- **What it does:** runs forward from the mast of a cylinder lift truck and carries one front wheel.
- **Datum:** the front face of a cross plate at the leg's rear end, and the floor.
- **Joints:** the rear end meets the cross plate, which spans 40 to 143 mm above the floor. One side lies against a mast column that covers the first 50.8 mm.
- **Wheel:** 125 mm diameter, 32 mm wide, on an M10 bolt 486 mm forward and 62.5 mm up. Its bearing tube is 41.3 mm long and must stay free to be clamped lightly or left with small end play. The top of the wheel should be covered, to keep feet and chains off it.
- **Ground clearance:** 40 mm.
- **Load:** 1.3 kN, if one wheel carries the whole front on uneven ground.
- **Quantity:** 2,000 a year, for wet yards.

The wheel settles this section. A rectangular tube lets the wheel run inside, with a bolt supported on both sides. The tube is 50.8 × 101.6 × 4 mm in S235. Its 42.8 mm inside width takes the bearing tube with 1.5 mm to spare, and its top wall clears the wheel by 12.6 mm. An 80 mm tube at the same ground clearance would have its top wall in the wheel.

Strength comes free: 1,300 N × 435 mm / 28,500 mm³ = 20 MPa at the column.

The tube is sawn to 533 mm. A window 38 mm wide and 118 mm long is milled in the bottom wall, open at the tip, with 8 mm corner radii. The wheel has 3 mm a side there and projects 15.5 mm past the tip, so it meets a threshold before the tube does. A 10.5 mm hole through both sides takes the bolt. Powder coat follows welding.

The part in CadQuery (millimetres):

```python
"""Leg. Its origin is the middle of the tube's rear end, 90.8 above the floor; y points forward, z up."""

import cadquery as cq

BASE_Z = 40  # ground clearance
LEG_L, LEG_W, LEG_H, LEG_WALL, LEG_R = 533, 50.8, 101.6, 4, 6  # tube
WINDOW_L, WINDOW_W, WINDOW_R = 118, 38, 8  # for the load wheel
WHEEL_D = 125
WHEEL_Y = 486
WHEEL_HOLE = 10.5

leg = (
    cq.Workplane("XZ")
    .rect(LEG_W, LEG_H)
    .extrude(-LEG_L)
    .edges("|Y")
    .fillet(LEG_R)
    .faces("<Y or >Y")
    .shell(-LEG_WALL)
)

window = (
    cq.Workplane("XY", origin=(0, LEG_L, -LEG_H / 2))
    .rect(WINDOW_W, 2 * WINDOW_L)
    .extrude(LEG_WALL)
    .edges("|Z")
    .fillet(WINDOW_R)
)

wheel_hole = (
    cq.Workplane("YZ")
    .center(WHEEL_Y, WHEEL_D / 2 - BASE_Z - LEG_H / 2)
    .circle(WHEEL_HOLE / 2)
    .extrude(LEG_W, both=True)
)

result = leg.cut(window).cut(wheel_hole)
```
